We need a lid over the optics of a bench instrument, through which users change a filter block. Measure from the hinge axis, at the lid's mid-width.

The opening in the cover is 159 mm wide at its lower edge, 144 below the axis, and widens to 164 at the roof. Its rear edge is 10 behind the axis; the cover is only 1 thick there, bevelled at 45° beneath so that the lid's tail can swing under it. A ledge 8 wide runs round the lower edge and up the sides to 20 ahead of the axis, 3.5 below the cover's surface. The lid continues that surface: roof 9 above the axis, a corner of radius 39, then a front about 185 ahead at 32 below, and 207 ahead at the lower edge.

Two torque hinges of 0.45 N m hold it at any angle up to 96°. Each has a knurled 4 mm shaft, free from 72.5 to 54.5 mm either side of the middle.

It must lift with under 10 N by hand, keep out room light and survive wiping with 70% ethanol. There are 24 V electronics beneath. Quantity: 600 a year.

The hinges' friction, not the lid's weight, sets the loads here. Together they resist with 0.9 N m. Across the 3 mm skin that is 900 / (157.6 x 3² / 6) = 3.8 MPa, which PC-ABS carries easily. The V0 grade suits the electronics below; ethanol is to be tested.

- **Lugs:** two for each shaft, 12 mm between centres and 3.5 mm thick. The knurl's shear is 450 / (2 x 2 x 44) = 2.6 MPa. Long tapering webs lead the torque into the roof.
- **Grip:** a recess about 131 x 27 mm and 6 mm deep sits low on the front, its upper side 224 mm from the axis. The hinges need 0.9 / 0.224 = 4 N there. The lid's weight, 0.2 kg about 126 mm ahead of the axis, adds 0.2 x 9.81 x 0.126 / 0.224 = 1.1 N. That makes 5 N, under the 10 N allowed.
- **Moulding:** the lid is drawn 20° above level, a direction that clears both roof and front without a slide. The recess lies 12.5° off that line, so its sides slope 15°. The lugs' bores run across the draw and are drilled.
- **Edges:** a 0.7 mm gap at the sides and lower edge lets the lid swing, and the skin covers the ledge against light. Beside the hinges and at the rear edge there is no ledge; light there is to be tested.
- **Tail:** a 1 mm chamfer on its upper edge gives it room to swing. A sharp edge, 9 mm behind the axis and 9 above, would turn at a radius of 12.73 mm, and the cover's rear edge, 10 behind and 8 above, lies at 12.81. Moulded parts vary by more than that 0.08 mm, so the lid could catch. The chamfer leaves 0.76 mm. It also widens the joint there from 1 to 2 mm at the surface; beneath, the joint stays 1 mm wide.

CAD program (CadQuery, mm):

```python
"""Top door. Drawn where it stands in the instrument, then moved: the origin ends up on the hinge axis at mid-width, with the front toward -Y."""

import math
import cadquery as cq

SKIN = 3
GAP = 0.7
SEAM = 240
TOP = 440
SINK = 5
ROOF = TOP - SINK
HOOD_FRONT = [(-254, SEAM, 0), (-252.5, 325, 500), (-216, TOP, 44)]
DOOR_X, DOOR_W, DOOR_BOTTOM, DOOR_BACK = 36, 159, 282, -30
DOOR_AXIS = (DOOR_BACK - 10, ROOF - 9)
DOOR_LUGS = (57, 69)
GRIP_Z, GRIP, DOOR_PULL = 312, (132, 28, 7), 20  # the door leaves its mould 20 degrees above level


def drafted(plane, rise, w, h, length, draft):
    """A slot above a plane that widens by the draft along the plane's normal."""
    grow = length * math.tan(math.radians(draft))
    return (
        cq.Workplane(plane)
        .workplane(offset=rise)
        .slot2D(w, h)
        .workplane(offset=length)
        .slot2D(w + 2 * grow, h + 2 * grow)
        .loft(ruled=True)
    )


def panel(inset=0):
    """All that lies behind the cover's surface, which the lid continues."""
    inset += SINK
    corners = [(300, SEAM), (300, TOP)] + [(u, v) for u, v, _ in reversed(HOOD_FRONT)]
    body = (
        cq.Workplane("YZ", origin=(-250, 0, 0))
        .polyline(corners)
        .close()
        .offset2D(-inset)
        .extrude(500)
    )
    for u, v, r in HOOD_FRONT[1:]:
        body = body.edges(cq.selectors.NearestToPointSelector((0, u, v))).fillet(r - inset)
    return body


def door_outline(grow, back=DOOR_BACK):
    """The top door's outline, drawn through the cover; it widens toward the roof."""
    low, spread = DOOR_BOTTOM - grow, 2.5
    half = DOOR_W / 2 + grow
    return (
        cq.Workplane("XZ", origin=(DOOR_X, back, 0))
        .polyline([(-half, low), (half, low), (half + spread, TOP), (-half - spread, TOP)])
        .close()
        .extrude(250)
        .edges("|Y")
        .edges("<Z")
        .fillet(14 + grow)
    )


def lug(at, door, r, width, web, bore):
    """An eye across a hinge line. Its web runs to the door, and thickens that way by the draft."""
    eye = (
        cq.Workplane("YZ", origin=at)
        .circle(r)
        .extrude(width, both=True)
        .union(cq.Workplane("YZ", origin=at).polyline(web).close().extrude(width, both=True))
        .cut(cq.Workplane("YZ", origin=at).circle(bore / 2).extrude(width, both=True))
    )
    length = 120
    grow = length * math.tan(math.radians(0.6))
    start = cq.Vector(*at) - cq.Vector(*door) * (r + 1)
    wedge = (
        cq.Workplane(cq.Plane(start, (1, 0, 0), door))
        .rect(width, 120)
        .workplane(offset=length)
        .rect(width + 2 * grow, 120 + 2 * grow)
        .loft(ruled=True)
    )
    return eye.intersect(wedge)


y, z = DOOR_AXIS
w, h, deep = GRIP
on_skin = cq.Plane((DOOR_X, -245, GRIP_Z), (1, 0, 0), (0, -1, math.tan(math.radians(7.5))))


def on_rim(edge):
    """Whether an edge is where the grip's dish meets the outer skin."""
    at = on_skin.toLocalCoords(edge.Center())
    return abs(at.x) < 70 and abs(at.y) < 20 and at.z > -2


dish = drafted(on_skin, -deep, w - 4, h - 4, 2 * deep, 15).faces(">Y").edges().fillet(4)
part = (
    panel()
    .cut(panel(SKIN))
    .intersect(door_outline(-GAP, DOOR_BACK - 1))
    .union(drafted(on_skin, -deep - SKIN, w, h, deep + 1, 15))
    .cut(dish)
)
part = part.edges().filter(on_rim).fillet(2.5)
part = part.faces(">Y").edges(">Z").chamfer(1)  # the tail's upper edge swings clear of the cover

pull = (0, -math.cos(math.radians(DOOR_PULL)), math.sin(math.radians(DOOR_PULL)))
web = [(-1, -4.5), (4.5, 0), (4.5, 8), (-110, 8), (-40, -3)]
for x in (*DOOR_LUGS, *[-x for x in DOOR_LUGS]):  # two lugs for each hinge's knurled shaft
    part = part.union(lug((DOOR_X + x, y, z), pull, 5, 3.5, web, 4))

result = part.translate((-DOOR_X, -y, -z))
```
